Front cover for the housing of a submerged pump in a parts washer, 3,000 a year. It guards the impeller, lets in 20 L/min and carries a removable filter.

Datum: the middle of the housing's open face, which stands upright, with y up. The rim is 146 x 220 mm with 18 mm corners and a 2.4 mm wall. Screw posts, 8.4 mm across, stand outside it at x ±80, y 0, for 4.2 mm tapping screws.

The filter's holder has a flat brim, 102 x 86 x 2.4 mm, centred at y -58, round a raised pocket 92 mm wide. It slides in from above, is pushed outward by its foam pad, and must come out without tools. Its snap arm has a barb at y 10, 8 mm wide, 4 mm high and 1.2 mm deep. The holder's own sieve has 7 x 6 holes of 6 mm at 11 mm pitch.

The bath is water-based degreaser at room temperature.

Hooks, sieve and lip in one piece call for moulding, and PP stands the degreaser. The plate is 2.4 mm throughout and follows the housing's rim, with an ear at each screw. A lip 0.3 mm inside the housing wall keeps the long edges in line, since there are only two screws.

Four hooks hold the holder's brim, two a side. Each reaches 4 mm inward and leaves 2.8 mm for the 2.4 mm brim. The pad presses the brim against them. A window through the plate under each hook lets the mould form its underside without slides. The brim covers all but 0.4 mm of each window, so only fine grit can get round the filter.

A bar below stops the holder. A 9.2 x 4.8 mm hole takes the barb.

The sieve repeats the holder's 42 holes of 6 mm. Their area is 1,190 mm², so 20 L/min passes at about 0.3 m/s, and no finger reaches the impeller.

The model, in CadQuery:

```python
"""Housing cover."""

import cadquery as cq

WALL = 2.4
DRAFT = 1
HOUSING_L = 146
HOUSING_W = 220
HOUSING_R = 18
SCREW_HOLE = 4.5
COVER_POSTS = 160
EAR_W = 13
FILTER_L = 92
FILTER_W = 76
FILTER_DOWN = 58
FILTER_BRIM = 5
BARB_AT = 68
BARB = (8, 4, 1.2)
SIEVE_HOLE, SIEVE_PITCH, SIEVE = 6, 11, (7, 6)
HOOK_L, HOOK_REACH, HOOK_PITCH, HOOK_PLAY = 14, 4, 44, 0.4
HOOK_X = FILTER_L / 2 + FILTER_BRIM + HOOK_PLAY
HOOK_Z = 2 * WALL + HOOK_PLAY


def housing_plate(inset, height):
    return (
        cq.Workplane("XY")
        .rect(HOUSING_L - 2 * inset, HOUSING_W - 2 * inset)
        .extrude(height)
        .edges("|Z")
        .fillet(HOUSING_R - inset)
    )


def hook_blocks(inner, outer, length, z):
    """Four drafted blocks, from inner to outer in x as seen from HOOK_X."""
    return (
        cq.Workplane("XY", origin=(0, -FILTER_DOWN, z))
        .rarray(2 * HOOK_X + inner + outer, HOOK_PITCH, 2, 2)
        .rect(outer - inner, length)
        .extrude(HOOK_Z, taper=DRAFT)
    )


ears = cq.Workplane("XY").slot2D(COVER_POSTS + EAR_W, EAR_W).extrude(WALL)
cover = housing_plate(0, WALL).union(ears)

# lip inside the housing
lip = housing_plate(WALL + 0.3, -WALL).cut(housing_plate(WALL + 1.7, -WALL))
cover = cover.union(lip)

# four hooks and a stop for the filter cover
cover = cover.union(hook_blocks(-HOOK_REACH, WALL, HOOK_L, WALL))
stop_y = -FILTER_DOWN - FILTER_W / 2 - FILTER_BRIM
stop = cq.Workplane("XY", origin=(0, stop_y - 0.75 * WALL, WALL)).box(
    FILTER_L / 2, 0.75 * WALL, WALL, centered=(True, False, False)
)
cover = cover.union(stop)

# The opening under a hook, through which the mould forms its underside.
cover = cover.cut(hook_blocks(-HOOK_REACH - 1, 0, HOOK_L + 2, 0))

# for the filter cover's barb
barb_window = (
    cq.Workplane("XY", origin=(0, BARB_AT - FILTER_DOWN, 0))
    .rect(BARB[0] + 3 * HOOK_PLAY, BARB[1] + 2 * HOOK_PLAY)
    .extrude(WALL)
)
cover = cover.cut(barb_window)

sieve = (
    cq.Workplane("XY", origin=(0, -FILTER_DOWN, 0))
    .rarray(SIEVE_PITCH, SIEVE_PITCH, *SIEVE)
    .circle(SIEVE_HOLE / 2)
    .extrude(WALL)
)
screw_holes = (
    cq.Workplane("XY")
    .pushPoints([(-COVER_POSTS / 2, 0), (COVER_POSTS / 2, 0)])
    .circle(SCREW_HOLE / 2)
    .extrude(WALL)
)

result = cover.cut(sieve).cut(screw_holes)
```
